The rear end of a slim screw actuator needs a pivot. The actuator is a tube of 22 mm outside and 19 mm bore that pushes and pulls with up to 650 N in a wet place.

Measure from the pivot's axis along the tube. The tube begins at 11 mm, and its two 3.2 mm cross holes, opposite each other, are at 16 mm. They take M3 x 6 button screws, and their line is parallel to the pivot's axis. The motor unit inside the tube begins at 22 mm.

The pivot is a steel post with a 7.92 mm journal on a 15 mm shoulder. Between the post's shoulder and its screw head there are at least 13 mm. The actuator swings on it by up to about 12° each way. Each robot has two actuators, and we build two robots a year.

A stepped plug with a flat tang does it in one piece. I turn it from 6061-T6 bar at the tube's own 22 mm, then mill two flats.

The plug is 18.8 mm in the 19 mm bore and 10 mm long, so it ends 1 mm short of the motor unit. The tube butts on the shoulder, which takes the push directly. In pull, two M3 screws carry 325 N each, which presses on the 1.5 mm tube wall with 325 / (3 x 1.5) = 72 MPa. One cross hole tapped right through serves both.

The tang is 12 mm thick and leaves at least 1 mm of play on the post. Its 8 mm hole sees 650 / (8 x 12) = 7 MPa, low enough to run without a bush, as 12° on a 4 mm radius slides only 0.8 mm. Behind the hole 4 mm of metal remain, and the end's corners are chamfered by 2 mm.

The part in FreeCAD (millimetres):

```python
"""Actuator eye."""

import FreeCAD as App
import Part
from FreeCAD import Vector

TUBE_D = 22
TUBE_WALL = 1.5
TUBE_FROM = 11
TUBE_BORE = TUBE_D - 2 * TUBE_WALL
EYE_SCREWS_AT = 16
PIN_D, TANG_T, TANG_BACK, TANG_TO, PLUG_L = 8, 12, -8, 8, 10


def half_section(points):
    """A face of (radius, z) corners, to revolve about Z."""
    corners = [Vector(r, 0, z) for r, z in points]
    return Part.Face(Part.makePolygon([*corners, corners[0]]))


def actuator_eye_profile():
    plug, end = TUBE_BORE / 2 - 0.1, TUBE_FROM + PLUG_L
    return [
        (0, TANG_BACK),
        (TUBE_D / 2 - 2, TANG_BACK),
        (TUBE_D / 2, TANG_BACK + 2),
        (TUBE_D / 2, TUBE_FROM),
        (plug, TUBE_FROM),
        (plug, end - 0.6),
        (plug - 0.6, end),
        (0, end),
    ]


def cross_hole(radius, z):
    return Part.makeCylinder(radius, 2 * TUBE_D, Vector(-TUBE_D, 0, z), Vector(1, 0, 0))


part = half_section(actuator_eye_profile()).revolve(Vector(0, 0, 0), Vector(0, 0, 1), 360)
for x in (-TANG_T / 2 - TUBE_D, TANG_T / 2):
    part = part.cut(Part.makeBox(TUBE_D, 2 * TUBE_D, TUBE_D, Vector(x, -TUBE_D, TANG_TO - TUBE_D)))
part = part.cut(cross_hole(PIN_D / 2, 0))
part = part.cut(cross_hole(3 / 2, EYE_SCREWS_AT))

result = part
Part.show(result)
```
